When the fibre is glued into its hub, epoxy can creep back along it and reach the spring, which would lock the ferrule. Please design something that prevents this and guides the fibre across the gap.

Measured from the plug's nose, in mm: the hub's tail has a 1.25 seat from 6.0 to 8.0, opening from a 1.0 bore. The spring surrounds the space from 8.0 to 11.2. There a fixed post begins, with a 1.45 bore that runs to 27.5. The fibre's buffer is 0.9 across and passes through everything. The hub, with your part in it, slides back 1.2 and shifts 0.15 sideways, and nothing may bind or come out of the post. We can't extrude, but we can cut. 1.2 million a year.

Epoxy hardly sticks to PTFE, and PTFE slides easily and bends with the hub's sideways shift. The part is a plain length cut from bought tubing, since one even section is all it needs.

The outside is 1.3 mm. That is 0.05 mm tight in the hub's 1.25 mm seat, so it holds without glue, and 0.15 mm loose in the post's bore. The tube's own bore is 1.05 mm; squeezed in the seat it closes to about 1.0 mm and runs flush into the hub's bore, leaving no step to catch the fibre.

It is 9 mm long, from 6.0 to 15.0 mm. That bridges the spring's space and reaches 3.8 mm into the post at rest and 5.0 mm with the hub pushed back, so it never leaves the bore.

The model, in FreeCAD:

```python
"""Guide tube. It keeps the epoxy off the spring. Squeezed in the hub's tail, its bore runs flush into the hub's."""

import FreeCAD as App
import Part
from FreeCAD import Vector

GUIDE_X, GUIDE_L, GUIDE_D, GUIDE_BORE = 6.0, 9, 1.3, 1.05

start = Vector(GUIDE_X, 0, 0)
axis = Vector(1, 0, 0)

tube = Part.makeCylinder(GUIDE_D / 2, GUIDE_L, start, axis)
bore = Part.makeCylinder(GUIDE_BORE / 2, GUIDE_L, start, axis)

result = tube.cut(bore)
Part.show(result)
```
